Needed: 8,000 a year of the fore-and-aft beam that joins the front and rear castings of a drone's frame.

Datum at its middle, y along, z up. At both ends the castings' tabs lie on its top at z = +31 and under it at z = −40, from |y| = 114 mm outward. Their pockets leave 23 mm of width and end at |y| = 175.9. M5 screws enter from above and below at |y| = 138 and 158, and 6 mm shear pins at 126 and 148.

The inner side carries battery guides on M4 screws at |y| = 72 and 114, z = 5. Leads enter through it at the middle from a window 30 mm wide and 38 high, and then run inside the beam. An M5 screw enters the top at y = 0. A latch sits outside on 4 mm rivets at y = 70, z = −15 and +16.

Each end is bent upward by 540 N acting 736 mm from the middle.

The beam is a hollow box, because it must carry bending and leads at once. Everything along it is constant except holes, so it is extruded in 6061-T6 and sawn to 336 mm.

It fills the 71 mm between the tabs and is 22 mm wide. The side walls are 2 mm and the top and bottom 6 mm, which puts the metal where bending needs it and gives the M5 threads 6 mm of depth. The moment at the middle is 540 × 0.736 = 397 N m. With the window and the top screw's hole taken off, the section modulus is about 7,600 mm³: 52 MPa, against a yield of about 240.

The inner wall thickens to 4 mm in a narrow rib at z = 5, so the guides' M4 screws have thread without a thicker wall all over. The lead window is 48 × 42 mm with 6 mm corners, larger than the opening it faces. Pin and screw holes are drilled in one jig, since the pins set the frame's alignment.

The model, in FreeCAD:

```python
"""Side beam."""

import FreeCAD as App
import Part
from FreeCAD import Vector

RIVET_HOLE = 4.1
ROOT_Z = 537
MEMBER_DEPTH = {1: 36, -1: -45}
TAB_T = 5
TAB_SCREWS_Y = (138, 158)
TAB_PINS_Y, TAB_PIN = (126, 148), (6, 10)  # spring pins carry the rotors' moment into the beams, 2.3 kN each at full thrust
BEAM_W, BEAM_WALL, BEAM_FLANGE, BEAM_RIB, BEAM_HALF = 22, 2, 6, 4, 168
BEAM_TOP, BEAM_BOTTOM = MEMBER_DEPTH[1] - TAB_T, MEMBER_DEPTH[-1] + TAB_T
BEAM_WINDOW = (48, 42, 6)
BATTERY_Y = 93
BATTERY_SEAT = 586
GUIDE_H = 88
GUIDE_SCREW = 21
LATCH_Y = 70
LATCH_Z = 509
LATCH_HOLES = (13, 44)
SIDES = (1, -1)
X, Y, Z = Vector(1, 0, 0), Vector(0, 1, 0), Vector(0, 0, 1)


def slab(low, high, radius, axis):
    """A box between two corners, its edges along the axis rounded."""
    size = high - low
    box = Part.makeBox(size.x, size.y, size.z, low)
    edges = [e for e in box.Edges if abs((e.Vertexes[1].Point - e.Vertexes[0].Point).dot(axis)) > 0.001]
    return box.makeFillet(radius, edges)


def holes(d, length, points, axis):
    """Cylinders to cut, from their base points along the axis."""
    return [Part.makeCylinder(d / 2, length, p, axis) for p in points]


BEAM_SCREWS, BEAM_PINS = ([Vector(0, s * y, BEAM_BOTTOM) for s in SIDES for y in rows] for rows in (TAB_SCREWS_Y, TAB_PINS_Y))
GUIDE_Z = BATTERY_SEAT - GUIDE_H / 2
GUIDE_SCREWS = [Vector(-BEAM_W, s * BATTERY_Y + t * GUIDE_SCREW, GUIDE_Z - ROOT_Z) for s in SIDES for t in SIDES]
GUIDE_RIB = [Vector(wall - BEAM_W / 2, -BEAM_HALF, GUIDE_Z - ROOT_Z + z) for wall, z in ((BEAM_WALL, 6), (BEAM_RIB, 4), (BEAM_RIB, -4), (BEAM_WALL, -6))]  # takes the guides' screws
LATCH_RIVETS = [Vector(0, LATCH_Y, LATCH_Z + h - ROOT_Z) for h in LATCH_HOLES]

beam = slab(Vector(-BEAM_W / 2, -BEAM_HALF, BEAM_BOTTOM), Vector(BEAM_W / 2, BEAM_HALF, BEAM_TOP), 2, Y)

room_x = BEAM_W / 2 - BEAM_WALL
room = slab(Vector(-room_x, -BEAM_HALF, BEAM_BOTTOM + BEAM_FLANGE), Vector(room_x, BEAM_HALF, BEAM_TOP - BEAM_FLANGE), 2, Y)
rib = Part.Face(Part.makePolygon(GUIDE_RIB + GUIDE_RIB[:1])).extrude(Y * (2 * BEAM_HALF))
beam = beam.cut(room.cut(rib))

depth = BEAM_TOP - BEAM_BOTTOM
beam = beam.cut(holes(5, depth, BEAM_SCREWS, Z) + holes(TAB_PIN[0], depth, BEAM_PINS, Z))
beam = beam.cut(holes(5, BEAM_TOP, [Vector(0, 0, 0)], Z))

width, height, radius = BEAM_WINDOW
beam = beam.cut(slab(Vector(-BEAM_W, -width / 2, -height / 2), Vector(0, width / 2, height / 2), radius, X))
beam = beam.cut(holes(4, BEAM_W, GUIDE_SCREWS, X) + holes(RIVET_HOLE, BEAM_W, LATCH_RIVETS, X))

result = beam
Part.show(result)
```
